A vacuum chamber's door has a round window, and this part holds the pane on the door's outside. The datum is the door's outer face, on the window's axis.

- Door: 32 mm sight hole; four M5 threads on a 66.7 mm circle, at 45° to the vertical, usable for 8.3 mm.
- Pane: 48 mm across, 6 mm thick. It must sit 0.2 mm off the door, pressing an O-ring of 2.5 mm cord into a groove 1.7 mm deep.
- A soft cup, 51.8 mm across, surrounds the pane and lies 1.5 mm thick on its front.
- The pane must never be overtightened, whoever fits it.
- With vacuum inside, the air presses the pane inward; vented, only the O-ring pushes it out.
- Screw heads must lie below the surface.
- Visible part, wiped with alcohol. 150 a year.

The risk is a cracked pane, so the screws must not set the pressure on it. The ring bottoms on the door, and the depth of its recess does the setting: 0.2 + 6 + 1.5 = 7.7 mm. The O-ring then has 1.7 + 0.2 = 1.9 mm of room and is squeezed 24%, however tight the screws are.

The shape is round with a stepped bore, so it is turned from 6061 on both faces; the screw holes are milled. Tumbling and powder coat follow.

The ring is 16 mm thick. Counterbores 7 mm deep hide the 5 mm heads and leave 9 mm under them, so an M5x16 screw enters the door by 7 mm. At 82.5 mm outside, 2.9 mm of wall remains beyond each counterbore.

The recess is 52 mm wide, 0.2 mm more than the cup. Four shallow grooves in the rear face vent the screw holes to the outside.

The part in OpenSCAD (millimetres):

```openscad
// Viewport ring.

$fn = 192;
eps = 0.01;

CLEAR = 5.5;
RING_D = 82.5;
RING_T = 16;
RING_PCD = 66.7;
SIGHT_D = 32;
RING_SINK = 7;
RING_SINK_D = 10;
RING_EDGE = 0.5;
RING_VENT = [2.5, 1.5];  // width, depth
GLASS_T = 6;
GLASS_LIFT = 0.2;
CUSHION_D = 51.8;
CUSHION_T = 1.5;

module ring_body() {
    rotate_extrude()
        polygon([
            [SIGHT_D / 2, 0],
            [RING_D / 2, 0],
            [RING_D / 2, RING_T - RING_EDGE],
            [RING_D / 2 - RING_EDGE, RING_T],
            [SIGHT_D / 2 + RING_EDGE, RING_T],
            [SIGHT_D / 2, RING_T - RING_EDGE]
        ]);
}

module screw_hole() {
    translate([0, 0, -eps])
        cylinder(d = CLEAR, h = RING_T + 2 * eps);
    translate([0, 0, RING_T - RING_SINK])
        cylinder(d = RING_SINK_D, h = RING_SINK + eps);
}

difference() {
    ring_body();

    // seat for the glass and its cushion
    translate([0, 0, -eps])
        cylinder(d = CUSHION_D + 0.2, h = GLASS_LIFT + GLASS_T + CUSHION_T + eps);

    for (a = [45 : 90 : 315])
        rotate([0, 0, a]) {
            translate([RING_PCD / 2, 0, 0])
                screw_hole();
            // grooves vent the screw holes
            translate([(RING_D + RING_PCD) / 4, 0, 0])
                cube([RING_SINK_D, RING_VENT[0], 2 * RING_VENT[1]], center = true);
        }
}
```
